- Carries finished booklets behind a booklet maker, while two belts step them outward into an overlapping row.
- Datum: the belts' drive-roller axis for s, outward; the tray's upper face for h; the machine's middle for y.
- Drive roller: 20 mm in diameter, 9.5 mm below the face, with 1.5 mm belts round it.
- Belts: 25 mm wide at y = ±52, running 0.5 mm above the face. They return round 27 mm idlers, 29 mm wide, whose axle is at s = 539, h = -13.
- Machine walls: inner faces 404 mm apart, with M5 screws at s = 23, h = -13, through 6 mm spacers.
- Two stays hold it at s = 491, h = -13, by M5 screws.
- Booklets are up to 297 mm wide; the row, about 2 kg, must come to rest at the outer end.
- A hand may press down there with 50 N.
- Dry room; 300 a year.

A long, light channel suits this: 1.5 mm DC01 steel, laser-cut, bent and powder coated.

The floor starts at s = 12, 2 mm clear of the drive roller. Side flanges, 22 mm deep, turn down and stiffen it up to s = 576. They also carry the holes for wall screws, stays and idler axle, all at one height. Over the flanges the tray is 392 mm wide, which leaves 6 mm to each wall.

At s = 586 the sheet bends up by 20° into a ramp 130 mm long. The row climbs it and comes to rest, with no separate end stop. The ramp narrows to 290 mm at its end. Its two outer corners stand out behind the machine about 450 mm above the floor, where sharp ones could cut a leg or a hand, so they are rounded to a radius of 10 mm. So are the flanges' lower corners at s = 576, which also stand in the open, about 380 mm above the floor.

The weakest place is the plain sheet where the flanges stop. There 50 N at the tip, 132 mm away, gives 6.6 N m on a section of 386 x 1.5 mm: about 46 MPa.

Two windows, 24 x 30 mm, let the idlers rise through the floor and keep them in place along their axle.

The model, in FreeCAD:

```python
"""Tray."""

from math import radians, tan
import FreeCAD as App
import Part
from FreeCAD import Vector

TRAY_T = 1.5
M5 = 5
CLEAR = {M5: 5.5}
SIDES = (1, -1)
TRAY_HALF = 196
TRAY_FLANGE = 22
TRAY_FIX = -13
TRAY_FROM, TRAY_BOLT_S, STAY_S, IDLER_S, TRAY_TO, RAMP_S = 12, 23, 491, 539, 576, 586
RAMP_LENGTH, RAMP_ANGLE, RAMP_HALF = 130, 20, 145
CORNER_R = 10  # on corners that a leg or a hand can meet
BELT_Y = 52
BELT_WIDTH = 25


def place(frame, a, b):
    """(x, z) of a point given in a tilted frame."""
    point = frame.multVec(Vector(a, 0, b))
    return point.x, point.z


def nearest_edge(shape, point):
    """The edge whose centre is nearest to a point."""
    return min(shape.Edges, key=lambda edge: edge.CenterOfMass.distanceToPoint(point))


slope = radians(RAMP_ANGLE)
ON_RAMP = App.Placement(
    Vector(RAMP_S, 0, -TRAY_T),
    App.Rotation(Vector(0, 1, 0), -RAMP_ANGLE),
)

half = TRAY_HALF - 2 * TRAY_T
inner_bend = RAMP_S - TRAY_T * tan(slope / 2)

# floor and ramp, folded from one sheet
profile = [
    place(ON_RAMP, RAMP_LENGTH, 0),
    (RAMP_S, -TRAY_T),
    (TRAY_FROM, -TRAY_T),
    (TRAY_FROM, 0),
    (inner_bend, 0),
    place(ON_RAMP, RAMP_LENGTH, TRAY_T),
]
outline = Part.makePolygon([Vector(x, -half, z) for x, z in profile + profile[:1]])
sheet = Part.Face(outline).extrude(Vector(0, 2 * half, 0))
sheet = sheet.makeFillet(2 * TRAY_T, [nearest_edge(sheet, Vector(RAMP_S, 0, -TRAY_T))])
sheet = sheet.makeFillet(TRAY_T, [nearest_edge(sheet, Vector(inner_bend, 0, 0))])

# the ramp narrows toward its end, where its corners are rounded
for side in SIDES:
    triangle = Part.makePolygon([
        Vector(8, side * half, -2 * TRAY_T),
        Vector(RAMP_LENGTH, side * RAMP_HALF, -2 * TRAY_T),
        Vector(RAMP_LENGTH, side * half, -2 * TRAY_T),
        Vector(8, side * half, -2 * TRAY_T),
    ])
    corner = Part.Face(triangle).extrude(Vector(0, 0, 4 * TRAY_T))
    corner.Placement = ON_RAMP
    tip = ON_RAMP.multVec(Vector(RAMP_LENGTH, side * RAMP_HALF, TRAY_T / 2))
    sheet = sheet.cut(corner)
    sheet = sheet.makeFillet(CORNER_R, [nearest_edge(sheet, tip)])

# floor with a flange bent down at each side
length = TRAY_TO - TRAY_FROM
middle = TRAY_FROM + length / 2
channel = Part.makeBox(
    length, 2 * TRAY_HALF, TRAY_FLANGE,
    Vector(TRAY_FROM, -TRAY_HALF, -TRAY_FLANGE),
)
channel = channel.makeFillet(
    2 * TRAY_T,
    [nearest_edge(channel, Vector(middle, side * TRAY_HALF, 0)) for side in SIDES],
)
channel = channel.makeFillet(  # the flanges' lower corners at the outer end
    CORNER_R,
    [nearest_edge(channel, Vector(TRAY_TO, 0, -TRAY_FLANGE))],
)
hollow = Part.makeBox(
    length, 2 * (TRAY_HALF - TRAY_T), TRAY_FLANGE - TRAY_T,
    Vector(TRAY_FROM, -(TRAY_HALF - TRAY_T), -TRAY_FLANGE),
)
hollow = hollow.makeFillet(
    TRAY_T,
    [nearest_edge(hollow, Vector(middle, side * (TRAY_HALF - TRAY_T), -TRAY_T)) for side in SIDES],
)
tray = sheet.fuse(channel.cut(hollow)).removeSplitter()

cross_holes = [
    Part.makeCylinder(
        CLEAR[M5] / 2, 4 * TRAY_HALF,
        Vector(s, -2 * TRAY_HALF, TRAY_FIX), Vector(0, 1, 0),
    )
    for s in (TRAY_BOLT_S, STAY_S, IDLER_S)
]
windows = [  # windows that locate the idlers
    Part.makeBox(
        24, BELT_WIDTH + 5, 4 * TRAY_T,
        Vector(IDLER_S - 24 / 2, side * BELT_Y - (BELT_WIDTH + 5) / 2, -2 * TRAY_T),
    )
    for side in SIDES
]

result = tray.cut(cross_holes + windows)
Part.show(result)
```
